Between the robot's ball-shaped head and its collar, visitors would look down into the neck. Close that view with a ring; 150 a year. Heights are from the floor.

- Foot: a steel plate at 828.3 mm, with four M4 threads on a 97 mm radius, at 45 degrees to the front. The screws have 9 mm washers.
- Head: a ball of 178 mm radius, centred on the axis at 1,023 mm. It leans about that centre from 4 to 24 degrees and mustn't rub. At 4 degrees, the face's lower corners pass the ring 2.6 mm outside the ball.
- Collar: surrounds the ring with a hole 223.6 mm across, and meets it at 864 mm in front, rising to 877 mm at the sides.
- Inside: post, hinges and cables rise within 75 mm of the axis.

The ring belongs to the fire enclosure. It goes in from above before the head does. Expect fingers on its upper edge, but no real load.

I form the ring as a cup with a flange for a foot, in 3 mm flame-retardant ABS, and rout the floor open. Its wall flares by 3 degrees toward the top, which frees it from the tool.

The top is 222 mm across, 0.8 mm inside the collar's hole. It ends at 877 mm. There the inner edge, with its 0.5 mm round, is √(108.5² + 146.5²) − 0.5 = 181.8 mm from the ball's centre, so the gap is 3.8 mm. Since the head turns about that centre, the ball keeps this gap at every lean. The face's corners take 2.6 mm of it at 4 degrees and leave about 1.2 mm.

The floor keeps a flange outside a 170 mm bore, which leaves the neck's inner parts ample room. The foot is rounded 7 mm outside and 4 mm inside. A larger inside round would lift the washers, whose rims reach 101.5 mm from the axis. The screw holes are 5.5 mm, for forming scatter.

Trimming alone would leave the upper edge with two square corners where fingers will touch it. Both are rounded by 0.5 mm; this takes nothing from the gap to the head.

The part in OpenSCAD (millimetres):

```openscad
// Neck ring.

$fn = 180;
eps = 0.01;

WALL = 3;  // formed ABS covers
SHEET = 2.28;
SHELL_HOLE = 5.5;
RING_R = 111;
RING_TOP = 877;
RING_DRAFT = 3;
RING_BORE = 170;
RING_SCREW_R = 97;
NECK_PLATE_Z = 826;

RING_FOOT_Z = NECK_PLATE_Z + SHEET;
FOOT_FILLET = 7;
LIP_FILLET = 0.5;
ARC_STEPS = 16;

function ring_radius(z) = RING_R + (z - RING_TOP) * tan(RING_DRAFT);

// Half section of the neck ring as a solid cup that stands on the neck plate, its surface moved inward by inset.
module ring_form(inset = 0, above = 0) {
    bottom = RING_FOOT_Z + inset;
    top = RING_TOP + above;
    r = FOOT_FILLET - inset;
    centre = [ring_radius(bottom + r) - inset - r / cos(RING_DRAFT), bottom + r];
    polygon(concat(
        [[0, top], [0, bottom]],
        [for (i = [0 : ARC_STEPS])
            let (a = -90 + (90 - RING_DRAFT) * i / ARC_STEPS)
            centre + r * [cos(a), sin(a)]],
        [[ring_radius(top) - inset, top]]
    ));
}

module ring_section() {
    difference() {
        // fingers touch the upper edge
        offset(r = LIP_FILLET, $fn = 32) offset(delta = -LIP_FILLET)
            difference() {
                ring_form();
                ring_form(WALL, 5);
            }
        translate([-eps, RING_FOOT_Z - eps])
            square([RING_BORE / 2 + eps, WALL + 2 * eps]);
    }
}

module ring_screws() {
    for (k = [0 : 3])
        rotate(45 + 90 * k)
            translate([RING_SCREW_R, 0, RING_FOOT_Z - eps])
                cylinder(d = SHELL_HOLE, h = WALL + 2 * eps);
}

difference() {
    rotate_extrude() ring_section();
    ring_screws();
}
```
